This link joins a palletizing robot's shoulder to its elbow, 1,220 mm above. Sideways sizes count from the robot's mid-plane. At the shoulder, 192 mm to the right, it takes a reducer case: 335 mm body, 24 M12 on a 368 mm circle. Near the shoulder a crank turns from 40 mm left outward. At the elbow a forearm hub, 200 wide and 214 in diameter, swings on two 110 mm trunnions, whose flanges of 168 seat 146 mm out on each side with eight M10 on 144. A 204 mm cap closes the right side there, with three M4 on 188. The drive peaks at 17,000 N m; 65 kN acts lengthwise. End stops, each of two 54 mm buffers, press from below at 226 mm ahead and 135 up, with faces that rise 11° forward, and at 240 mm behind, level with the shoulder, both about 90 mm right. Two buffers with M10 studs, 52 mm either side of the mid-plane, sit 168 ahead and 952 up, facing 24° above forward. A 12 mm gauge pin, which sets the axis to zero, enters the shoulder's rim from below, 148 mm right and 82° below forward. 1,500 a year, indoors.

The crank takes the left side of the shoulder, so the column cannot stand in the mid-plane. I move it 60 mm to the right and let it flare into a fork at the top, where the forearm has to be held from both sides.

It is a hollow box, about 222 deep and 195 wide with 10 mm walls, sand-cast in ductile iron round two cores. Oval windows in the front and rear walls support the core and let the sand out. At the lowest one the section modulus is about 300,000 mm³: the full 17,000 N m gives about 57 MPa, and the off-centre 65 kN nearly 30 more.

Lugs ahead of and behind the shoulder meet the end stops. The front one's underside rises 11° forward, through 135 mm up at 226 ahead, in line with the faces of its stop. A level one would strike each buffer on one edge, which must give about 10 mm before the whole face bears; now only the casting's 2° of draft is left, across the arm, and that takes under 2 mm. The seat of the arm's own two buffers, below the elbow, is milled at 24° in a holding of its own. A web closes the room behind the reducer so that it holds grease, with a drain plug at the front. The trunnion bores are cut from both sides.

CAD program (CadQuery, mm):

```python
"""Lower arm."""

import math
import cadquery as cq

ARM = 1220
ELBOW = (0, ARM)
DRAFT_ANGLE = 2
DRAFT = math.tan(math.radians(DRAFT_ANGLE))
STOCK = 3  # on cast faces that are machined
LEAD = 0.8  # lead-in chamfer of bores and shaft ends
POINT = 0.3  # a drill's point, in diameters
METRIC = {4: (0.7, 3.3), 10: (1.5, 8.5), 12: (1.75, 10.2)}  # pitch, drill
PLUG = 10
PLUG_PITCH = 1
PLUG_THREAD = 11
MIDDLE = ((0, 0),)


def left(y, at=(0, 0)):
    return cq.Plane((at[0], y, at[1]), (1, 0, 0), (0, 1, 0))


def right(y, at=(0, 0)):
    return cq.Plane((at[0], y, at[1]), (1, 0, 0), (0, -1, 0))


def sides(y, at=(0, 0)):
    return left(y, at), right(-y, at)


def polar(r, angle):
    return r * math.cos(math.radians(angle)), r * math.sin(math.radians(angle))


def radial(r, angle, y, at=(0, 0)):
    """On a barrel that lies across the link; the angle rises from straight ahead."""
    x, z = polar(1, angle)
    return cq.Plane((at[0] + r * x, y, at[1] + r * z), (0, 1, 0), (x, 0, z))


def ring(d, count, start=0):
    return tuple(polar(d / 2, start + 360 * k / count) for k in range(count))


def grid(xs, ys):
    return tuple((x, y) for x in xs for y in ys)


PAD_CORNER = 9


def cutter(kind, d, depth, core):
    """What one feature takes away, below and just above z = 0."""
    r, over = d / 2, 9
    if kind == "pad":
        return cq.Workplane("XY").rect(d, depth).extrude(over).edges("|Z").fillet(PAD_CORNER)
    if kind == "face":
        outline = [(core / 2, 0), (r, 0), (r, over), (core / 2, over)]
    elif kind in ("seat", "bore"):
        outline = [(0, 0.1), (r + LEAD + 0.1, 0.1), (r, -LEAD), (r, -depth), (0, -depth)]
    elif kind == "tap":
        pitch, drill = METRIC[d]
        pilot, floor = drill / 2, depth + 2 * pitch
        outline = [(0, 1), (r, 1), (r, -depth), (pilot, -depth), (pilot, -floor), (0, -floor - 2 * POINT * pilot)]
    elif kind == "port":
        way = r - PLUG_PITCH / 2
        outline = [(0, 1), (r, 1), (r, -PLUG_THREAD), (way, -PLUG_THREAD), (way, -depth), (0, -depth - 2 * POINT * way)]
    else:  # ream
        floor = depth + 1
        outline = [(0, 1), (r, 1), (r, -floor), (0, -floor - POINT * d)]
    return revolved(outline, [0] * len(outline))


def cutters(kind, on, d, depth=0, spots=MIDDLE, core=0):
    tool = cutter(kind, d, depth, core).val()
    return cq.Workplane(on).pushPoints(spots).eachpoint(lambda spot: tool.moved(spot), True)


def both(name, kind, y, at, *sizes, **more):
    """The same feature on the left and on the right."""
    return {f"{side} {name}": cutters(kind, on, *sizes, **more) for side, on in zip(("left", "right"), sides(y, at))}


def rounded(points, radii):
    """A closed outline through points, with a radius at each corner."""
    corners = []
    for before, here, after, r in zip(points[-1:] + points, points, points[1:] + points[:1], radii):
        a, b = (before - here).normalized(), (after - here).normalized()
        half = a.getAngle(b) / 2
        corners.append([here + a * (r / math.tan(half)), here + (a + b).normalized() * (r / math.sin(half) - r), here + b * (r / math.tan(half))] if r else [here])
    edges = []
    for corner, following in zip(corners, corners[1:] + corners[:1]):
        edges += [cq.Edge.makeThreePointArc(*corner)] if len(corner) == 3 else []
        edges.append(cq.Edge.makeLine(corner[-1], following[0]))
    return cq.Wire.assembleEdges(edges)


def revolved(outline, radii):
    """An outline (r, z) turned about z, with a radius at each corner."""
    profile = rounded([cq.Vector(r, 0, z) for r, z in outline], radii)
    return cq.Workplane("XZ").newObject([profile]).toPending().revolve(360, (0, 0, 0), (0, 1, 0))


def boss(at, d, y0, y1, parting, edge=(4, 4)):
    """A cast barrel across the link, drafted both ways from the parting, with rounded ends."""
    levels = [y0, parting, y1] if y0 + edge[0] < parting < y1 - edge[1] else [y0, y1]
    widest = min(levels, key=lambda y: abs(y - parting))
    outline = [(0, y0), *((d / 2 - DRAFT * abs(y - widest), y) for y in levels), (0, y1)]
    barrel = revolved(outline, [0, edge[0], *[0] * (len(levels) - 2), edge[1], 0])
    place = left(0, at).location * cq.Location((0, 0, 0), (0, 0, 1), 100)
    return cq.Workplane(obj=barrel.val().moved(place))


def even(rows, step):
    """Rows at even steps, on curves that pass through the given ones and never overshoot them."""
    places = [row[0] for row in rows]
    rates = [[(v - u) / (b[0] - a[0]) for u, v in zip(a, b)] for a, b in zip(rows, rows[1:])]
    slopes = [rates[0], *([2 * p * q / (p + q) if p * q > 0 else 0 for p, q in zip(a, b)] for a, b in zip(rates, rates[1:])), rates[-1]]
    count = math.ceil((places[-1] - places[0]) / step)
    for i in range(count + 1):
        s = places[0] + (places[-1] - places[0]) * i / count
        k = min(sum(place <= s for place in places), len(rows) - 1) - 1
        h = places[k + 1] - places[k]
        t = (s - places[k]) / h
        yield [(1 + 2 * t) * (1 - t) ** 2 * a + t * (1 - t) ** 2 * h * p + t * t * (3 - 2 * t) * b + t * t * (t - 1) * h * q
               for a, b, p, q in zip(rows[k], rows[k + 1], slopes[k], slopes[k + 1])]


def flowing(rows, parting, step=50):
    """A loft along z through rows (place, from and to in the side view, y0, y1, corner radius), drafted from the parting."""
    sections = []
    for s, a0, a1, y0, y1, r in even(rows, step):
        levels = [y0, parting, y1]
        corners = [(a1 - DRAFT * abs(y - parting), y) for y in levels] + [(a0 + DRAFT * abs(y - parting), y) for y in levels[::-1]]
        points = [cq.Vector(a, y, s) for a, y in corners]
        turns = []
        for k, (before, here, after) in enumerate(zip(points[-1:] + points, points, points[1:] + points[:1])):
            a, b = (before - here).normalized() * r, (after - here).normalized() * r
            turns.append([here] if k % 3 == 1 else [here + a, here + a * 0.45, here + b * 0.45, here + b])
        edges = []
        for turn, following in zip(turns, turns[1:] + turns[:1]):
            edges += [cq.Edge.makeBezier(turn)] if len(turn) > 1 else []
            edges.append(cq.Edge.makeLine(turn[-1], following[0]))
        sections.append(cq.Wire.assembleEdges(edges))
    return cq.Workplane(obj=cq.Solid.makeLoft(sections))


def inside(rows, wall):
    return [(s, a0 + wall, a1 - wall, y0 + wall, y1 - wall, max(r - wall, 8)) for s, a0, a1, y0, y1, r in rows]


def slab(outline, y0, y1, corner, draft=0):
    """A side-view outline (x, z) with round corners, from y0 to y1; a draft narrows it on the way."""
    profile = rounded([cq.Vector(x, y0, z) for x, z in outline], [corner] * len(outline))
    return cq.Workplane("XZ", origin=(0, y0, 0)).newObject([profile]).toPending().extrude(y0 - y1, taper=draft)


def lug(outline, y0, y1, parting, corner):
    """A side-view outline, drafted both ways from the parting."""
    return slab(outline, parting, y0, corner, DRAFT_ANGLE).union(slab(outline, parting, y1, corner, DRAFT_ANGLE))


J2_REDUCER_BODY = 335
J2_REDUCER_FLANGE = (395, 103, 143)
J2_REDUCER_SCREWS = ring(368, 24, 7.5)
ELBOW_SEAL = 110
J2_CHEEK = (480, -335, -222)
ARM_FACE = J2_CHEEK[1] + J2_REDUCER_FLANGE[2]
ELBOW_GAP = 105
ELBOW_FLANGE = 146
ELBOW_EAR = 170
ELBOW_SCREWS = ring(144, 8, 22.5)
ELBOW_CAP_SCREWS = ring(188, 3, 90)
ZERO_PIN = 12
ZERO_ANGLE = -82
J2_ZERO_Y = -148
HEEL_R = 240
HEEL_Y = -94
HEEL_HALF = 58
ARM_Y, ARM_WALL = -60, 10  # its own middle plane
ARM_ROWS = [(60, -150, 168, -180, 16, 26), (200, -112, 160, -176, 20, 26), (290, -86, 152, -165, 27, 26), (370, -72, 150, -158, 35, 26), (770, -72, 149, -158, 37, 26),
            (850, -82, 147, -159, 98, 26), (940, -98, 142, -161, 162, 24), (1010, -104, 130, -163, 165, 20), (1220, -102, 102, -165, 165, 16)]
ARM_CROTCH = [(-190, 1400), (-190, 790), (-10, 1088), (50, 1088), (200, 940), (200, 1400)]
ARM_CROTCH_WALL = [(-190, 1400), (-190, 762), (-2, 1074), (44, 1074), (200, 918), (200, 1400)]
ARM_WINDOWS, ARM_WINDOW = (335, 555, 775), (124, 84)
ARM_LUG = [(120, 114), (268, 143), (268, 160), (120, 236)]  # its underside rises 11 degrees, in line with the front end stop, which it meets just past the end of the arm's forward travel
ARM_HEEL = [(-HEEL_R - 34, 0), (-170, 0), (-120, 140), (-HEEL_R - 34, 24)]  # its underside is level, in line with the rear end stop, which it meets just past the end of the backward travel
ARM_PAD_TILT, ARM_PAD_HALF, ARM_PAD_STOCK = 24, 33, 6  # its pads lie square to the forearm's underside, and meet it just past the tightest fold
ARM_PAD = radial(0, ARM_PAD_TILT, 0, (168, 952))
ARM_PAD_LUG = [(115, 890), (140, 890), *((p.x, p.z) for v in (-ARM_PAD_HALF, ARM_PAD_HALF) for p in [ARM_PAD.toWorldCoords((0, v, ARM_PAD_STOCK))]), (115, 1000)]
ARM_CUTS = {
    "drive face": cutters("face", right(ARM_FACE), 410, core=310),
    "reducer seat": cutters("seat", right(ARM_FACE), J2_REDUCER_BODY, 24),
    "reducer screws": cutters("tap", right(ARM_FACE), 12, 23, J2_REDUCER_SCREWS),
    **both("ear face", "face", ELBOW_EAR, ELBOW, 240, core=150),
    **both("flange recess", "bore", ELBOW_EAR, ELBOW, 172, ELBOW_EAR - ELBOW_FLANGE),
    **both("trunnion seat", "seat", ELBOW_FLANGE, ELBOW, ELBOW_SEAL, ELBOW_FLANGE - ELBOW_GAP + 2),
    **both("trunnion screws", "tap", ELBOW_FLANGE, ELBOW, 10, 25, ELBOW_SCREWS),
    "cap screws": cutters("tap", right(-ELBOW_EAR, ELBOW), 4, 10, ELBOW_CAP_SCREWS),
    "pad face": cutters("pad", ARM_PAD, 196, 84),
    "pad studs": cutters("tap", ARM_PAD, 10, 23, grid((-52, 52), (0,))),
    "outlet": cutters("port", radial(198.5, 0, -155), PLUG, 38),  # it drains the gear room when the arm lies forward
    "zero hole": cutters("ream", radial(199, ZERO_ANGLE, J2_ZERO_Y), ZERO_PIN, 16),
}


def arm_outside():
    return (
        flowing(ARM_ROWS, ARM_Y)
        .union(boss((0, 0), 404, ARM_FACE - STOCK, 26, ARM_Y, (3, 24)))
        .union(boss(ELBOW, 232, -ELBOW_EAR - STOCK, ELBOW_EAR + STOCK, ARM_Y, (7, 7)))
        .union(lug(ARM_LUG, -150, 0, ARM_Y, 7))
        .union(lug(ARM_HEEL, HEEL_Y - HEEL_HALF, HEEL_Y + HEEL_HALF, ARM_Y, 7))
        .union(lug(ARM_PAD_LUG, -90, 90, ARM_Y, 7))
    )


def arm_room():
    windows = (
        cq.Workplane("YZ", origin=(40, 0, 0))
        .pushPoints([(ARM_Y, z) for z in ARM_WINDOWS])
        .slot2D(*ARM_WINDOW, 90)
        .extrude(180, both=True)
    )
    return (
        flowing(inside(ARM_ROWS[:-1] + [(1105, -104, 116, -164, 165, 18)], ARM_WALL), ARM_Y)
        .cut(slab(ARM_CROTCH_WALL, -ELBOW_GAP - ARM_WALL, ELBOW_GAP + ARM_WALL, 16))
        .union(boss((0, 0), 372, -128, 13, ARM_Y, (14, 14)))
        .cut(slab([(-200, 0), (200, 0), (200, 215), (-200, 215)], -200, -127, 10))  # the web that shuts the grease room
        .union(windows)
    )


def arm_fork_room():
    return (
        slab(ARM_CROTCH, -ELBOW_GAP, ELBOW_GAP, 30)
        .faces("<Y or >Y").edges().fillet(8)
        .union(boss(ELBOW, 105, -ELBOW_EAR, ELBOW_EAR, 0))
        .union(boss(ELBOW, 166, ELBOW_FLANGE + STOCK, ELBOW_EAR + 40, 0))
        .union(boss(ELBOW, 166, -ELBOW_EAR - 40, -ELBOW_FLANGE - STOCK, 0))
    )


def arm_gear_room():
    return boss((0, 0), 328, ARM_FACE - 20, -142, -300, (4, 6))


arm = arm_outside().cut(arm_room()).cut(arm_fork_room()).cut(arm_gear_room())
for feature in ARM_CUTS.values():
    arm = arm.cut(feature)

result = arm
```
